- The outside of a toy robot's left foot and leg. It should look like a track, though hidden wheels do the driving.
- Datum: x rearward from the foot's middle, y up from the floor, z outward from the joint with the inner shell.
- Inner shell, same outline: stadium of radius 29.5 on centres (±28, 32); sole at y 2.5, 94 long, ends leaning out 18°; leg rounded at radius 20.5 about y 82.5, sides flaring 25° downward. Lip 1 high, absent below y 7. Screw tubes reach z 9 at (±50, 32) and (±12, 79), with sockets 4.76 across and 1.2 deep, for tapping screws 2.3 x 8 whose heads seat at z 6.4.
- Gearbox: face at z 7.9, pins 2.4 x 3 at (±15.5, 39.5).
- Rear wheel: 30 across at (33, 15), z 8.35 to 15.25. In front, only the gearbox dips into the sole.
- Hub cover: pegs 2.55 at (±28, 32 ±11), on a face at z 23; holes 12.7 at (±28, 32).
- Load: 70 N by hand.
- 100,000 a year.

An ABS moulding with 1.3 walls, parted at the joint, gives track, sole and leg in one piece. Four rounded ribs at each end stand 1.5 proud and make the track; they run along the pull, so they need no slides.

The sole has two openings, each 22.8 long. The rear one reaches z 15.65, past the wheel, and leaves about 1 mm to the tyre at the sole's inner face. The front one stops at z 8.2, because only the gearbox needs it. Along the sole the shells simply butt, since the inner shell has no lip there.

Four bosses end at z 7.8 and enter the inner shell's tubes by 1.2, so the screws go in from the hidden side. Two more posts end on the gearbox at z 7.9 and take its pins: closing the foot clamps the gearbox. Raised caps at the hub centres fill the cover's two holes.

The model, in build123d:

```python
"""Left foot outer."""

import functools
from math import cos, hypot, radians, sin, tan
from build123d import *

WALL, MID = 1.5, 0.45  # MID: how far under the skin bosses and ribs end
DRAFT, RIB_DRAFT = 1, 0.6
PLAY = 0.15  # between mouldings, a side
LIP_H = 1
LIP_AT = 0.7
PILOT = 1.8
BOSS_D = 4.6
SOCKET_H = 1.2
FOOT_WALL = 1.3
TRACK_R, HUB_X, HUB_Y, TRACK_HALF, TRACK_EDGE = 29.5, 28, 32, 23, 5
SOLE_X, SOLE_Y, SOLE_HALF, SOLE_LEAN = 47, 2.5, 17.3, 18
LEG_R, LEG_Y, LEG_LEAN, LEG_OUT, LEG_IN, LEG_EDGE = 20.5, 82.5, 25, 17.5, 22, 4
LEG_PANEL, LEG_PANEL_H = 5, 19.3
TREAD_ANGLES = (64, 35, 6, -26)
TREAD_R = 2.9
TREAD_SUNK = 1.4
TREAD_OUT = 10
HUB_R = 22.3
HUB_TOP_R = 16.5
HUB_H = 3.5
HUB_CAP_R = 6.3
HUB_CAP_H = 1.5
HUB_BLEND, BAR_Y, BAR_W, BAR_H = 8, 11, 8.5, 2.6
HUB_PEG_D, HUB_PEG_Y = 2.6, 11
BARREL_R, BARREL_END, BARREL_CAP_R = 14.6, 38, 5
STUD_R, STUD_H, FOOT_STUD, LEG_STUD = 1.9, 1.6, (9.3, 19.4), (19, 65.5)
WHEEL_GAP, SOLE_BUTT = 11.4, 7  # half the length of an opening in the sole; the lip begins above SOLE_BUTT
FOOT_SCREW, LEG_SCREW, FOOT_MEET = (50, 32), (12, 79), -9  # FOOT_MEET: where the inner shell's tubes end, with z counted inward; here that is z 9
MOTOR_Y = 45.5
AXLE_X = 33
CASE_HALF = 6.7
CASE_PLATE = 1.2
CASE_POST = (15.5, 39.5)
CASE_PIN_D = 2.4


def polar(r, angle, about=(0, 0)):
    return about[0] + r * cos(radians(angle)), about[1] + r * sin(radians(angle))


def both(x, *rest):
    return [(x, *rest), (-x, *rest)]


def disc(r, at=(0, 0)):
    with BuildSketch() as sketch:
        with Locations(at):
            Circle(r)
    return sketch.face()


def block(x0, x1, y0, y1, r=0):
    with BuildSketch() as sketch:
        with Locations(((x0 + x1) / 2, (y0 + y1) / 2)):
            Rectangle(abs(x1 - x0), abs(y1 - y0))
        if r:
            fillet(sketch.vertices(), r)
    return sketch.face()


def outline(points, r=0):
    with BuildSketch() as sketch:
        with BuildLine():
            Polyline(*points, close=True)
        make_face()
        if r:
            fillet(sketch.vertices(), r)
    return sketch.face()


def shrunk(face, by):
    return Face(face.outer_wire().offset_2d(-by, kind=Kind.INTERSECTION)) if by else face


def drafted(face, z0, z1, edge=0, draft=DRAFT):
    """The face at z0, raised or sunk to z1. It narrows by the draft on the way, and its far edge may be rounded."""
    face = face if face.normal_at().Z > 0 else -face
    solid = Solid.extrude_taper(face, (0, 0, abs(z1 - z0)), draft) if draft else Solid.extrude(face, (0, 0, abs(z1 - z0)))
    if edge > 0.2:
        solid = solid.fillet(edge, max(solid.faces(), key=lambda f: abs(f.center().Z)).edges())
    return Pos(0, 0, z0) * (solid if (z1 > z0) == (solid.center().Z > 0) else solid.mirror(Plane.XY))


def post(at, d, root, tip, draft=RIB_DRAFT):
    """A boss, pin or cored hole along z, of diameter d at its tip."""
    plane = Plane((*at, root), z_dir=(0, 0, 1 if tip > root else -1))
    if not draft:
        return Solid.make_cylinder(d / 2, abs(tip - root), plane)
    return Solid.make_cone(d / 2 + abs(tip - root) * tan(radians(draft)), d / 2, abs(tip - root), plane)


def turned(points, at=(0, 0)):
    """A half section of (radius, z), revolved about z."""
    with BuildPart() as body:
        with BuildSketch(Plane.XZ):
            add(outline(points))
        revolve(axis=Axis.Z)
    return Pos(*at) * body.solid()


def bore(at, d, z0, z1):
    return post(at, d, z0, z1, draft=0)


def pilot(at, mouth, floor, d=PILOT):
    """The cored hole of a screw boss, with its lead-in."""
    step, end = 0.3 if floor > mouth else -0.3, d / 2 - abs(floor - mouth) * tan(radians(RIB_DRAFT))
    return turned([(0, mouth - step), (d / 2 + 0.3, mouth - step), (d / 2 + 0.3, mouth), (d / 2, mouth + step), (end, floor), (0, floor)], at)


def rebate(section):
    return drafted(section(LIP_AT - 0.03).face(), -1, LIP_H + 0.05, draft=0) - drafted(section(WALL + 0.3).face(), -1, LIP_H + 1, draft=0)


def track_face():
    with BuildSketch() as sketch:
        with Locations((0, HUB_Y)):
            SlotCenterToCenter(2 * HUB_X, 2 * TRACK_R)
    return sketch.face()


def leg_face():
    x, y = polar(LEG_R, LEG_LEAN, (0, LEG_Y))
    foot = x + (y - MOTOR_Y) * tan(radians(LEG_LEAN))
    with BuildSketch() as sketch:
        with BuildLine():
            Polyline((-x, y), (-foot, MOTOR_Y), (foot, MOTOR_Y), (x, y))
            ThreePointArc((x, y), (0, LEG_Y + LEG_R), (-x, y))
        make_face()
        fillet(sketch.vertices().group_by(Axis.Y)[0], 7)
    return sketch.face()


def sole_face():
    top = SOLE_X + 16 * tan(radians(SOLE_LEAN))
    return outline([(-SOLE_X, SOLE_Y), (SOLE_X, SOLE_Y), (top, SOLE_Y + 16), (-top, SOLE_Y + 16)])


def foot_section(inset):
    return shrunk(track_face(), inset) + shrunk(sole_face(), inset) + shrunk(leg_face(), inset)


def hub(at, base, inset=0):
    """A false wheel hub: a flat cone with a blended top, which stands on z = base."""
    slope, low = (HUB_R - HUB_TOP_R) / HUB_H, base - 2
    shift = inset * hypot(1, slope)
    foot = HUB_R - shift + slope * inset
    cone = turned([(0, low), (foot, low), (foot, base - inset), (HUB_TOP_R - shift + slope * inset, base + HUB_H - inset), (0, base + HUB_H - inset)], at)
    return cone.fillet(HUB_BLEND - inset, cone.faces().sort_by(Axis.Z)[-1].edges())


def hub_bar(y, base, inset=0):
    with BuildPart() as bar:
        with BuildSketch(Plane.YZ):
            with Locations((y, base - inset)):
                Ellipse(BAR_W / 2 - inset / 2, BAR_H)
        extrude(amount=HUB_X - HUB_TOP_R + 2, both=True)
    return bar.solid()


@functools.cache
def foot_body(inner, inset=0):
    with BuildPart() as body:
        add(drafted(shrunk(track_face(), inset), 0, TRACK_HALF - inset, TRACK_EDGE - inset))
        add(drafted(shrunk(sole_face(), inset), 0, SOLE_HALF - inset))
        add(drafted(shrunk(leg_face(), inset), 0, (LEG_IN if inner else LEG_OUT) - inset, (TRACK_EDGE if inner else LEG_EDGE) - inset))
        if inner:
            for at in both(HUB_X, HUB_Y):
                add(hub(at, TRACK_HALF, inset))
                add(drafted(disc(HUB_CAP_R - inset, at), TRACK_HALF, TRACK_HALF + HUB_H + HUB_CAP_H - inset, 0.6 - inset))
            add(hub_bar(HUB_Y - BAR_Y, TRACK_HALF, inset))
            add(drafted(disc(BARREL_R - inset + 0.3, (0, MOTOR_Y)), 18, BARREL_END - inset, 2 - inset))
            add(drafted(disc(BARREL_CAP_R - inset, (0, MOTOR_Y)), BARREL_END - 3, BARREL_END + HUB_CAP_H - inset, 0.6 - inset))
        else:
            add(drafted(shrunk(leg_face(), LEG_PANEL + inset), LEG_OUT - 3, LEG_PANEL_H - inset, 0.8 - inset))
            for at in both(HUB_X, HUB_Y):
                add(drafted(disc(HUB_CAP_R - inset, at), TRACK_HALF - 2, TRACK_HALF + HUB_H + 0.7 - inset, 0.5 - inset))
    return body.part


def treads(length):
    """The ribs of the false track."""
    places = [at for angle in TREAD_ANGLES for at in both(*polar(TRACK_R - TREAD_SUNK, angle, (HUB_X, HUB_Y)))]
    return [drafted(disc(TREAD_R, at), 0, length, TREAD_R - 0.5) for at in places]


FOOT_SCREWS = both(*FOOT_SCREW) + both(*LEG_SCREW)
HUB_PEGS = [(x, y) for x in (HUB_X, -HUB_X) for y in (HUB_PEG_Y, -HUB_PEG_Y)]
CASE_FACE = CASE_HALF + CASE_PLATE


def wheel_openings(front=SOLE_HALF - WALL - PLAY):
    """In the sole, behind (+x) and in front."""
    return [drafted(block(x - WHEEL_GAP, x + WHEEL_GAP, -6, SOLE_Y + 3), -LIP_H - 1, deep) for x, deep in ((AXLE_X, SOLE_HALF - WALL - PLAY), (-AXLE_X, front))]


def outer_openings():
    """The one idler of a foot runs on its inner side, so the front opening clears only the gear case."""
    return wheel_openings(CASE_FACE + 2 * PLAY)


def sole_strip(play=0):
    """Along the sole the shells butt, without a lip."""
    return drafted(block(-2 * SOLE_X, 2 * SOLE_X, 0, SOLE_BUTT + play), -2, 2, draft=0)


mirrored = False

room = foot_body(False, FOOT_WALL)
with BuildPart() as shell:
    add([post(at, BOSS_D, TRACK_HALF + 1, -FOOT_MEET - SOCKET_H) for at in FOOT_SCREWS])
    add([post(at, BOSS_D + 0.2, TRACK_HALF + 1, CASE_FACE) for at in both(*CASE_POST)])  # they hold the gear case
    add(foot_body(False, MID), mode=Mode.INTERSECT)
    add(foot_body(False).fuse(*treads(TREAD_OUT)) - room)
    for x, y, z in both(FOOT_STUD[0], HUB_Y + FOOT_STUD[1], TRACK_HALF) + both(FOOT_STUD[0], HUB_Y - FOOT_STUD[1], TRACK_HALF) + both(*LEG_STUD, LEG_PANEL_H):
        add(drafted(disc(STUD_R, (x, y)), z - 0.5, z + STUD_H, 0.5))
    add([pilot(at, -FOOT_MEET - SOCKET_H, top - WALL) for screw, top in ((FOOT_SCREW, TRACK_HALF), (LEG_SCREW, LEG_PANEL_H)) for at in both(*screw)], mode=Mode.SUBTRACT)
    add([pilot(at, CASE_FACE, TRACK_HALF - WALL, CASE_PIN_D + 0.15) for at in both(*CASE_POST)], mode=Mode.SUBTRACT)
    add([bore((x, HUB_Y + y), HUB_PEG_D + 0.1, TRACK_HALF - 2, TRACK_HALF + 1) for x, y in HUB_PEGS], mode=Mode.SUBTRACT)
    add(rebate(foot_section) - sole_strip(), mode=Mode.SUBTRACT)
    add(outer_openings(), mode=Mode.SUBTRACT)
    if mirrored:
        mirror(about=Plane.YZ, mode=Mode.REPLACE)

result = shell.part
```
